The driven wheels of a rail cart each have a short axle. A shaft between the two joins them. Positions are in mm from the axle's inner end.
- 0 to 45: coupling hub, bore 40.
- 180 to 235: chain sprocket, bore 40, on one of the two axles only. It goes on from the inner end.
- 282 to 331 and 449 to 498: inner rings of two bearings, bore 40. They need something to stop against on the side toward the wheel. Bearing centres are at 312 and 468.
- 355 to 425: wheel, bore 44, pressed on from the outer end.
- All hubs have 12 mm keyways.
- The deck's edge is at 510; stay inside it.
- Loads: 15 kN on the wheel; 391 N m from the brake, with a chain pull of 10.7 kN at 218.
- 40 a year, the same piece for both sides.

Everything but the wheel has a 40 mm bore, so the axle is 40 mm at both ends and steps up only between the bearings. It is C45, turned from 50 mm bright bar to a length of 500; journals and wheel seat are ground between centres.

A 50 mm collar from 331 to 355 stops the inner bearing on one side and the wheel on the other. The wheel seat is ground to 44.05, a 0.05 mm press fit. Outside it the axle is 43 mm, so the wheel slides on freely until it reaches its seat, and the step from 43 to 40 at 449 stops the outer bearing.

The wheel load bends the seat with 15,000 x 156 / 4 / 8,360 = 70 MPa. Against the brake, the chain bends the inner journal with 10,700 x 94 / 6,280 = 160 MPa.

The inner corners of the steps at 331, 355 and 449 each have a radius of 0.5 mm. A grinding wheel can't leave them sharp, and a turning axle with sharp corners cracks there first. The radius still clears the chamfers in the wheel and the bearing rings.

Three key seats, 12 wide and 5 deep, are milled in line. The sprocket's stays empty on one axle, which keeps both alike.

The part in OpenSCAD (millimetres):

```openscad
// Wheel axle. It lies along x, which counts from the middle of the cart: the inner end is at x = 500.

$fn = 96;

DECK_W = 2020;
DECK_LIP = 10;  // the deck stands out over the frame all round
WIDTH = DECK_W - 2 * DECK_LIP;
INNER_Y = 780;  // the girders reach in so far, under a car's tyres
GIRDER_Y = (INNER_Y + WIDTH / 2) / 2;
GAUGE = 1750;
FLANGE_PLAY = 5;
WHEEL_W = 70;
FLANGE_T = 15;
WHEEL_Y = GAUGE / 2 - FLANGE_PLAY - FLANGE_T;  // back of the flange
CHEEK_SPAN = 110;  // over both cheeks
CHEEK_IN = GIRDER_Y - CHEEK_SPAN / 2;
CHEEK_OUT = GIRDER_Y + CHEEK_SPAN / 2;
SHAFT_D = 40;  // ground to h6 between centres
AXLE_L = 500;
CENTRE_D = 8;
AXLE_IN = WIDTH / 2 - AXLE_L;
HUB_L = 45;
HUB_KEY_L = 36;
KEY_W = 12;
KEY_L = 50;
KEY_SEAT = 5;
UNIT_RING_Z = 2;
UNIT_SHIM = 2;  // between unit and cheek, 1 to 3 as measured: room for the wheelset to go in, and for the weldment's scatter
WHEEL_BORE = 44;
WHEEL_PRESS = 0.05;
AXLE_COLLAR = 50;
AXLE_LEAD = 43;
WHEEL_SEAT = WHEEL_BORE + WHEEL_PRESS;
CORNER_R = 0.5;  // in the inner corners of the steps; clears the chamfers in the wheel and the bearing rings
// the bearings' inner rings stop here
SHOULDER_IN = CHEEK_IN - UNIT_SHIM - UNIT_RING_Z;
SHOULDER_OUT = CHEEK_OUT + UNIT_SHIM + UNIT_RING_Z;
STRANDS = [for (k = [-1, 0, 1]) 13.92 * k];
TOOTH_W = 7;
SPROCKET_L = 55;
HUB_END = STRANDS[0] - TOOTH_W / 2 + SPROCKET_L;  // from the middle strand
CHAIN_Y = -718;
HUB_MID = CHAIN_Y + HUB_END - SPROCKET_L / 2;
// middle, length and shaft: hub, sprocket (spare on the axle that has none) and wheel
KEY_SEATS = [
    [AXLE_IN + HUB_L / 2, HUB_KEY_L, SHAFT_D],
    [-HUB_MID, KEY_L, SHAFT_D],
    [WHEEL_Y + WHEEL_W / 2, KEY_L, WHEEL_BORE]
];
AXLE_OUT = AXLE_IN + AXLE_L;
SEAT_END = WHEEL_Y + WHEEL_W;
SEAT_LEAD = 2;
CENTRE_DEPTH = CENTRE_D / 2 / tan(30);

// Rounded inner corner at [x, d]; side is -1 when the thinner part lies before x, 1 when after.
function corner(x, d, side) = [
    for (i = [0:8])
        let (a = (side < 0 ? 270 : 180) + i * 90 / 8)
        [x + CORNER_R * (side + cos(a)), d + 2 * CORNER_R * (1 + sin(a))]
];

module key_seats(seats) {
    for (s = seats)
        translate([s[0], 0, s[2] / 2 - KEY_SEAT])
            linear_extrude(2 * KEY_SEAT)
                hull()
                    for (side = [-1, 1])
                        translate([side * (s[1] - KEY_W) / 2, 0])
                            circle(d = KEY_W);
}

module shaft() {
    // position along the axle and diameter
    steps = concat(
        [
            [AXLE_IN + CENTRE_DEPTH, 0],
            [AXLE_IN, CENTRE_D],
            [AXLE_IN, SHAFT_D - 2],
            [AXLE_IN + 1, SHAFT_D]
        ],
        corner(SHOULDER_IN, SHAFT_D, -1),
        [
            [SHOULDER_IN, AXLE_COLLAR],
            [WHEEL_Y, AXLE_COLLAR]
        ],
        corner(WHEEL_Y, WHEEL_SEAT, 1),
        [
            [SEAT_END, WHEEL_SEAT],
            [SEAT_END + SEAT_LEAD, AXLE_LEAD],
            [SHOULDER_OUT, AXLE_LEAD]
        ],
        corner(SHOULDER_OUT, SHAFT_D, 1),
        [
            [AXLE_OUT - 1, SHAFT_D],
            [AXLE_OUT, SHAFT_D - 2],
            [AXLE_OUT, CENTRE_D],
            [AXLE_OUT - CENTRE_DEPTH, 0]
        ]
    );
    rotate([0, 90, 0])
        rotate_extrude()
            polygon([for (s = steps) [s[1] / 2, s[0]]]);
}

module wheel_axle() {
    difference() {
        shaft();
        key_seats(KEY_SEATS);
    }
}

wheel_axle();
```
